A robot's column is longer than the flat lid of the cabinet below it, and at each end its cover hangs past the lid: its lower edge lies 25 mm below the lid's top, with its outer face 14 mm inside the cabinet's outer wall face, and it is at most 206 mm wide below the lid. This piece closes the notch that makes room for it, joining the lid to the 1.5 mm steel wall, both of which are cut to suit it and welded to it, and it must not touch the column's cover, whose lower edge turns inward at both ends, to 17.6 mm from the wall's outer face. It is seen from outside and carries no load; 200 a year.

A square step would need a floor and a back wall. One sloping face does both: it leaves the lid's level 52 mm inside the wall's outer face and drops 41 mm to the wall's inner face, at 39 degrees. Measured square to the slope, the column's cover then clears it by 3.5 mm along the middle, and by 2.2 mm at the turned-in ends of its lower edge, which has to be checked at assembly. A drop of 37 mm would leave those ends only about 0.1 mm. Welded sheet is not that true, and two coats of paint alone fill such a gap. The wall's designer is asked to cut the notch to suit, with its lower edge 42 mm below the lid's top.

The slope is 284 mm wide. At each end a triangular flange rises from it to the lid's level and flares outward, so that the notch is 366 mm wide at the top of the wall. The three faces come from one laser-cut blank with two folds of 1.5 mm inner radius, and no separate end pieces have to be fitted.

The sheet is 1.5 mm DC01, the wall's own thickness, which keeps the weld seams even and folds cleanly. It ends on the wall's inner face, so the wall's cut edge frames the notch.

CAD program (CadQuery, mm):

```python
"""Saddle. The notch under the column's -y end. The lid's top lies at z = 550, the wall's outer face at y = -274."""

from math import atan2, degrees, hypot, tan
import cadquery as cq

BASE_Y = 274
SHEET, SHEET_RADIUS = 1.5, 1.5
CABINET_TOP = 550
SADDLE = dict(y=222, z=508, foot=142, tip=183)  # z keeps the slope 2.2 clear of the turned-in ends of the column's cover

y, top = SHEET - BASE_Y, CABINET_TOP
low = SADDLE["z"] + SHEET * (top - SADDLE["z"]) / (BASE_Y - SADDLE["y"])

# The slope's show side: x across, y down the slope, the metal toward the normal
slope = cq.Plane(origin=(0, -SADDLE["y"], top), xDir=(1, 0, 0), normal=(0, top - low, y + SADDLE["y"]))
run, drop = -SADDLE["y"] - y, top - low
length = hypot(run, drop)

# The flange's tip, seen from the upper end of its fold
tip_out, tip_down, tip_up = SADDLE["tip"] - SADDLE["foot"], run**2 / length, run * drop / length
reach = hypot(tip_out, tip_up)
angle = atan2(tip_up, tip_out)
setback = SHEET_RADIUS * tan(angle / 2)

# The flats end where the bend begins
start = tip_down * setback / reach
end = length - (length - tip_down) * setback / reach

base = (
    cq.Workplane("XY")
    .center(0, length / 2)
    .rect(2 * (SADDLE["foot"] - setback), length)
    .extrude(SHEET)
)
bend = (
    cq.Workplane("YZ", origin=(SADDLE["foot"] - setback, 0, 0))
    .moveTo(start, 0)
    .rect(end - start, SHEET, centered=False)
    .revolve(degrees(angle), (0, -SHEET_RADIUS), (1, -SHEET_RADIUS))
)
flange = (
    cq.Workplane("XY")
    .polyline([(setback, start), (reach, tip_down), (setback, end)])
    .close()
    .extrude(SHEET)
    .rotate((0, 0, 0), (0, 1, 0), degrees(angle))
    .translate((SADDLE["foot"], 0, 0))
)
side = bend.union(flange)
saddle = base.union(side).union(side.mirror("YZ"))

result = cq.Workplane(obj=saddle.val().moved(slope.location))
```
